When a fan case is lifted off its filter, its underside lies open. Design the plate that covers it, and that spreads the fan's air over the filter in use.

Datum: fan axis; z = 0 is the underside of the motor carrier that the plate is screwed to. The M4 nuts are at x ±58.5, y 0 and ±154. The carrier blocks the air over |x| < 66 and ends at y = ±164. The plate goes in from below through the case's opening, 340 mm square, whose rim lies between z = −4 and −3. Above the plate, 25 mm is free round the carrier, except at the front edge: over x 106 to 152 and y < −160 the speed control's box hangs down to z = 12.5. The wheel runs at z = 40, and mains terminals hang inside the carrier.

180 m³/h passes down, and no more than 10 Pa may be lost. A 12 mm finger must get through neither the plate nor the gap round it. Every gram is lifted at each filter change. Dry room air. 2,000 a year.

Mass decides the material. At 1 mm in aluminium 5052-H32 the plate weighs about 0.26 kg; in steel it would be nearly three times that.

It is 336 mm square, so it passes the opening with 2 mm a side. In place, the gap to the opening's rim is under 4 mm along the sides and about 6 mm at the corners, which also keeps fingers out. All four edges are folded up by 10 mm. The folds stiffen the thin sheet, and they clear the carrier's ends by 3 mm and the speed control's box by 3.5 mm.

Holes are 8 mm, well under the finger. They lie in two fields of 9 x 30 at 10.5 mm pitch, on either side of the carrier; under it holes would pass no air and would bare the terminals, so the sheet stays solid there. The 540 holes give 27,100 mm², so air passes at 0.050 / 0.0271 = 1.85 m/s. At about twice the dynamic pressure of 2 Pa the loss is some 4 Pa.

A turret press punches the fields with one tool, then the sheet is levelled and folded. Six 4.5 mm holes take the screws.

CAD program (FreeCAD, mm):

```python
"""Diffuser. Spreads the air, and keeps fingers from the wheel and the mains parts when the case is lifted off.

Here z = 0 is the plate's underside, 1 mm below the brief's datum: the carrier sits on the sheet's top, z = 1.
"""

import FreeCAD as App
import Part
from FreeCAD import Vector
from math import sqrt

SHEET = 1
BEND = 2 * SHEET
DIFFUSER = 336
DIFFUSER_RIM = 10
DIFFUSER_SCREWS = (117, 154)
DIFFUSER_HOLE, DIFFUSER_PITCH, DIFFUSER_COUNT, DIFFUSER_FIELDS = 8, 10.5, (9, 30), (-114, 114)
M4_CLEAR = 4.5


def grid(x_pitch, y_pitch, columns, rows):
    """Points of a grid centred on the origin."""
    return [Vector((i - (columns - 1) / 2) * x_pitch, (j - (rows - 1) / 2) * y_pitch, 0)
            for i in range(columns) for j in range(rows)]


def perforated(side, t, hole, pitch, count, fields=(0,)):
    """A square sheet with a grid of holes about each x of the fields."""
    s = side / 2
    outline = Part.makePolygon([Vector(-s, -s, 0), Vector(s, -s, 0), Vector(s, s, 0), Vector(-s, s, 0), Vector(-s, -s, 0)])
    holes = [Part.Wire([Part.makeCircle(hole / 2, Vector(x, 0, 0) + place)])
             for x in fields for place in grid(pitch, pitch, *count)]
    return Part.makeFace([outline] + holes, "Part::FaceMakerBullseye").extrude(Vector(0, 0, t))


half = DIFFUSER / 2
flat = half - BEND  # where the sheet ends and the bend begins


def at(x, z):
    """Point of the rim's section, at the rim's low y end."""
    return Vector(x, -flat, z)


def bend_middle(radius):
    """Point halfway round the bend."""
    return at(flat + radius * sqrt(0.5), BEND - radius * sqrt(0.5))


inside = BEND - SHEET
section = Part.Wire([
    Part.Arc(at(flat, 0), bend_middle(BEND), at(half, BEND)).toShape(),
    Part.makeLine(at(half, BEND), at(half, DIFFUSER_RIM)),
    Part.makeLine(at(half, DIFFUSER_RIM), at(half - SHEET, DIFFUSER_RIM)),
    Part.makeLine(at(half - SHEET, DIFFUSER_RIM), at(half - SHEET, BEND)),
    Part.Arc(at(half - SHEET, BEND), bend_middle(inside), at(flat, SHEET)).toShape(),
    Part.makeLine(at(flat, SHEET), at(flat, 0)),
])
rim = Part.Face(section).extrude(Vector(0, 2 * flat, 0))

diffuser = perforated(DIFFUSER - 2 * BEND, SHEET, DIFFUSER_HOLE, DIFFUSER_PITCH, DIFFUSER_COUNT, DIFFUSER_FIELDS)
diffuser = diffuser.multiFuse([rim.rotated(Vector(0, 0, 0), Vector(0, 0, 1), angle) for angle in (0, 90, 180, 270)])
diffuser = diffuser.cut([Part.makeCylinder(M4_CLEAR / 2, 3 * SHEET, place - Vector(0, 0, SHEET))
                         for place in grid(*DIFFUSER_SCREWS, 2, 3)])

result = diffuser
Part.show(result)
```
